If venting sticks on, a load lock must start to let nitrogen out at about 70 mbar over room pressure, and pass 24 l/min at 100 mbar at most; this part joins the relief valve to the vacuum line and forms its seat. One end makes a 1/4 inch metal face seal on a flat gasket with a 5.6 mm hole, drawn up by a 9/16-18 nut that reaches 12 mm past the gasket. From that gasket face, a cap with an M12 × 1 thread has its mouth at 52 mm and an inner step, 9 to 11 mm across, that must land at 60 mm, and a rubber disc 7.5 mm across is pressed by 0.15 N of spring on a seat at 60.5 mm. Inside are vacuum and traces of chlorine and hydrogen bromide; 100 a year.

The spring and the opening pressure fix the seat: 0.15 N / 0.007 N/mm² = 21 mm². I make it a land from 5 to 5.6 mm across, whose mean circle encloses 22 mm². At 0.3 mm wide, the land lets so light a spring bite into the rubber, and it stands 0.5 mm proud so that nothing else touches the disc.

The part is turned from 16 mm hexagon bar in 316L, for the corrosive traces, and electropolished for vacuum. The hexagon takes a second spanner against the union's nut. At the gasket end a bead 0.4 mm high makes the seal.

At the other end a 10.4 mm nose passes through the cap's thread and stops on its step at 60 mm, which fixes the spring's length. The M12 thread runs down to 50 mm, 2 mm beyond the cap's mouth, so the cap reaches that stop.

The bore is drilled from both ends, 4.6 mm to the middle and 5 mm beyond, so neither drill goes much deeper than 30 mm.

The part in CadQuery (millimetres):

```python
"""Relief valve body. A face seal 1/4 male at one end, a narrow seat at the other."""

import math
import cadquery as cq

UNDERCUT_L = 2
UNDERCUT_DEEP = 1.6
BORE = 4.6
FACE_SEAL = (14.29, 1.411)  # diameter, pitch
BEAD = 7.85
MALE_NOSE = (12.2, 4.8)
MALE_HEX = (15.7, 22)
RELIEF_THREAD = (12, 1)  # diameter, pitch
RELIEF_BODY_AF = 16
RELIEF_NOSE = (57, 60)
RELIEF_SEAT_D = 5.6
RELIEF_SEAT_Z = 60.5
RELIEF_THROAT, RELIEF_STEP = 5, 30


def rod(d, z0, z1):
    return cq.Workplane("XY", origin=(0, 0, z0)).circle(d / 2).extrude(z1 - z0)


def turned(*profile):
    """A closed profile of (diameter, z), turned about z."""
    section = cq.Workplane("XZ").polyline([(d / 2, z) for d, z in profile]).close()
    return section.revolve(360, (0, 0, 0), (0, 1, 0))


def screwed(thread, tip, shoulder):
    """The profile of a male thread, from its chamfered tip to the relief at its shoulder."""
    d, pitch = thread
    way = math.copysign(1, shoulder - tip)
    root, relief = d - UNDERCUT_DEEP * pitch, shoulder - way * UNDERCUT_L * pitch
    return [(root, tip), (d, tip + way * (d - root) / 2), (d, relief), (root, relief), (root, shoulder)]


def bead(z=0, way=1):
    """The sealing bead of a face seal 1/4, with its top at z."""
    return [(BEAD - 1.4, z + way * 0.4), (BEAD - 0.4, z), (BEAD + 0.4, z), (BEAD + 1.4, z + way * 0.4)]


def male_nose():
    """The profile of a turned face seal 1/4 male, from the axis to the relief behind its thread."""
    return [(0, 0.4), *bead(), (MALE_NOSE[0], 0.4), MALE_NOSE, *screwed(FACE_SEAL, MALE_NOSE[1], MALE_HEX[0])[1:]]


(start, end), (low, high), (d, pitch) = RELIEF_NOSE, MALE_HEX, RELIEF_THREAD
nose = d - UNDERCUT_DEEP * pitch

hexagon = (
    cq.Workplane("XY", origin=(0, 0, low))
    .polygon(6, RELIEF_BODY_AF / math.cos(math.pi / 6))
    .extrude(high - low)
)
body = (
    turned(*male_nose(), (d, high), (d, start - (d - nose) / 2), (nose, start), (nose, end),
           (RELIEF_SEAT_D + 1, end), (RELIEF_SEAT_D, RELIEF_SEAT_Z), (0, RELIEF_SEAT_Z))
    .union(hexagon)
    .cut(rod(BORE, 0, RELIEF_STEP))
    .cut(rod(RELIEF_THROAT, RELIEF_STEP, RELIEF_SEAT_Z))
)

result = body
```
